Stops a motor wheel's fixed axle from turning in its fork. Heights are from the axle's centre.

- Axle end: 22.5 mm in diameter, with vertical flats 16.45 apart; 11 mm of their length is free for this part.
- Fork plate behind it: flat, with M6 threads 31 and 46 mm up.
- Outside it: a washer and an M16 nut.
- Above: a frame tube passes 60 mm up. Below: nothing may hang lower than 50 mm, for ground clearance.
- Torque: 88 N m at the peak, reversing at every change of direction, so no play can be left.
- The axle must come out downward when a wheel is changed.
- Wet and muddy; 800 a year.

Reversing torque hammers any gap wider, so a close slot isn't enough: the arm has to grip. It has two jaws, 12.75 mm wide each, and an M6 screw that draws them onto the flats. The screw sits 15.5 mm below the centre, just clear of the axle.

The arm is 12 mm thick to cover the 11 mm of flat. If each flat bears on one half only, with the pressure rising evenly from nothing at its middle, the peak at its edge is 6 × 88,000 / (11 × 15.35²) = 204 MPa, which S355 takes. Two M6 screws hold the arm to the plate; sharing equally, each sees 88 / (0.031 + 0.046) = 1.1 kN.

Above the jaws it tapers from 42 mm to a tip of 9 mm radius. Its top is at 55 mm and passes under the frame tube. Its foot ends 22 mm down.

The outline is laser cut with stock left in the slot, then drilled and tapped. The slot is milled last, to 16.5 mm, because a laser-cut edge is too rough to grip a machined flat.

The model, in CadQuery:

```python
"""Torque arm."""

import math
import cadquery as cq

CLEAR = {3: 3.2, 4: 4.5, 5: 5.5, 6: 6.6, 8: 9}  # clearance holes
AXLE_PLATE_DROP = 22
TORQUE_T, TORQUE_W, TORQUE_SHOULDER, TORQUE_TIP, TORQUE_SLOT_TOP = 12, 42, 14, 9, 21
TORQUE_SCREWS, PINCH_DROP = (31, 46), 15.5  # above the axle and below it
AXLE_FLATS = 16.5


def torque_arm(slot):
    """Two jaws, with a slot of that width between them, under a tapering arm."""
    tip = TORQUE_SCREWS[-1]
    h = tip - TORQUE_SHOULDER
    touch = math.atan2(h, TORQUE_W / 2) - math.acos(TORQUE_TIP / math.hypot(h, TORQUE_W / 2))
    touch_x, touch_y = TORQUE_TIP * math.cos(touch), tip - TORQUE_TIP * math.sin(touch)
    body = (
        cq.Workplane("XY")
        .moveTo(-TORQUE_W / 2, -AXLE_PLATE_DROP)
        .lineTo(TORQUE_W / 2, -AXLE_PLATE_DROP)
        .lineTo(TORQUE_W / 2, TORQUE_SHOULDER)
        .lineTo(touch_x, touch_y)
        .threePointArc((0, tip + TORQUE_TIP), (-touch_x, touch_y))
        .lineTo(-TORQUE_W / 2, TORQUE_SHOULDER)
        .close()
        .pushPoints([(0, y) for y in TORQUE_SCREWS])
        .circle(CLEAR[6] / 2)
        .extrude(TORQUE_T)
        .edges("|Z").edges("<Y")
        .chamfer(1.2)
    )
    jaw_slot = (
        cq.Workplane("XY")
        .center(0, TORQUE_SLOT_TOP - AXLE_FLATS / 2 - AXLE_PLATE_DROP)
        .slot2D(2 * AXLE_PLATE_DROP + slot, slot, 90)
        .extrude(TORQUE_T)
    )
    return body.cut(jaw_slot)


pinch = cq.Workplane("YZ", origin=(0, -PINCH_DROP, TORQUE_T / 2))

result = (
    torque_arm(AXLE_FLATS)
    .cut(pinch.circle(CLEAR[6] / 2).extrude(TORQUE_W))
    .cut(pinch.circle(6 / 2).extrude(-TORQUE_W))  # M6
)
```
